Rear wall of a rectangular vacuum drying chamber that is heated from outside. Positions are from the wall's middle, seen from the chamber's mouth.

- Closes the rear end of a shell 650 × 902 mm inside, with 3 mm walls and inner corners of 25 mm radius.
- Three stiffening channels, 100 mm wide, run across its outside at heights −250, 0 and +250.
- Pipe stubs pass through 280 mm to the right: 22 mm in diameter at heights −250 and 0, 13.5 mm at +250.
- Heaters are clamped to the outside between the channels, on studs that must not pierce the wall.
- Load: full vacuum inside, 101 kPa, in every cycle, with the metal at 250 °C.
- Meets water and solvent vapour; must be vacuum-tight and easy to wipe.
- 150 a year.

The atmosphere presses on this wall with 0.65 × 0.902 m × 101 kPa = 59 kN. The channels carry that force; the plate only has to span the 150 mm between them. As a strip clamped at both edges it sees 0.101 × 150² / (2 × 4²) = 71 MPa at 4 mm. A 3 mm plate would see 126, above the roughly 118 MPa at which 304 yields at 250 °C.

Stainless 304 withstands the vapours and welds tight to the shell. The plate is flat, 656 × 908 with 28 mm corners, so its edge is flush with the shell's outside and the seam can be welded from within.

It has only three holes, each 0.2 mm wider than its stub, which makes a close gap for welding. They lie on the channels' middle lines, where the wall is backed on both sides. The heater studs are welded on and need no holes.

The blank is laser cut and polished, then passivated after welding.

CAD program (build123d, mm):

```python
"""Chamber back."""

from build123d import *

UP = Vector(0, 0, 1)
T = 1.5  # the cabinet's front sheet, from whose face depths are counted
ROOM_W, ROOM_D, ROOM_H, ROOM_R = 650, 762, 902, 25
WALL, BACK_T = 3, 4
BREAK_T = 8
FLANGE_T = 6
FLANGE_BACK = T + BREAK_T + FLANGE_T
LIP_DEEP = 20
MOUTH_Y = T + BREAK_T - LIP_DEEP
BACK_Y = MOUTH_Y + ROOM_D + BACK_T
HOOP_W = 100
HOOP_PITCH = (BACK_Y - FLANGE_BACK + HOOP_W) / 4
BACK_PITCH = 250
HOOPS, BACK_RIBS = ([pitch * k for k in (-1, 0, 1)] for pitch in (HOOP_PITCH, BACK_PITCH))
TUBE = (22, 1.5, 44)
SPIGOT_PLAY = 0.2
STUB_X = 280
GAUGE_STUB = (13.5, 1.6)
*STUBS, GAUGE_STUB_Z = BACK_RIBS


def at(point, z=UP, x=None):
    """A place, by its origin and the ways of its z and x."""
    return Plane(point, x_dir=x, z_dir=z).location


def rods(d, starts, way, length, mode=Mode.ADD):
    with Locations(*[at(p, way) for p in starts]):
        Cylinder(d / 2, length, align=(Align.CENTER, Align.CENTER, Align.MIN), mode=mode)


def holes(d, starts, way, depth):
    rods(d, starts, way, depth, Mode.SUBTRACT)


def prism(plane, face, span, mode=Mode.ADD):
    """Extrudes a face drawn in a main plane between two values of the third coordinate, or by a width about zero."""
    start, end = span if isinstance(span, tuple) else (-span / 2, span / 2)
    way = Vector(*map(abs, plane.z_dir))
    extrude(Pos(way * start) * (plane * face), end - start, dir=way, mode=mode)


def mouth(offset):
    """The chamber's inner outline, grown by an offset."""
    with BuildSketch() as shape:
        RectangleRounded(ROOM_W + 2 * offset, ROOM_H + 2 * offset, ROOM_R + offset)
    return shape.sketch


with BuildPart() as back:
    prism(Plane.XY, mouth(WALL), (0, BACK_T))
    holes(TUBE[0] + SPIGOT_PLAY, [(STUB_X, z) for z in STUBS], UP, BACK_T)
    holes(GAUGE_STUB[0] + SPIGOT_PLAY, [(STUB_X, GAUGE_STUB_Z)], UP, BACK_T)

result = back.part
```
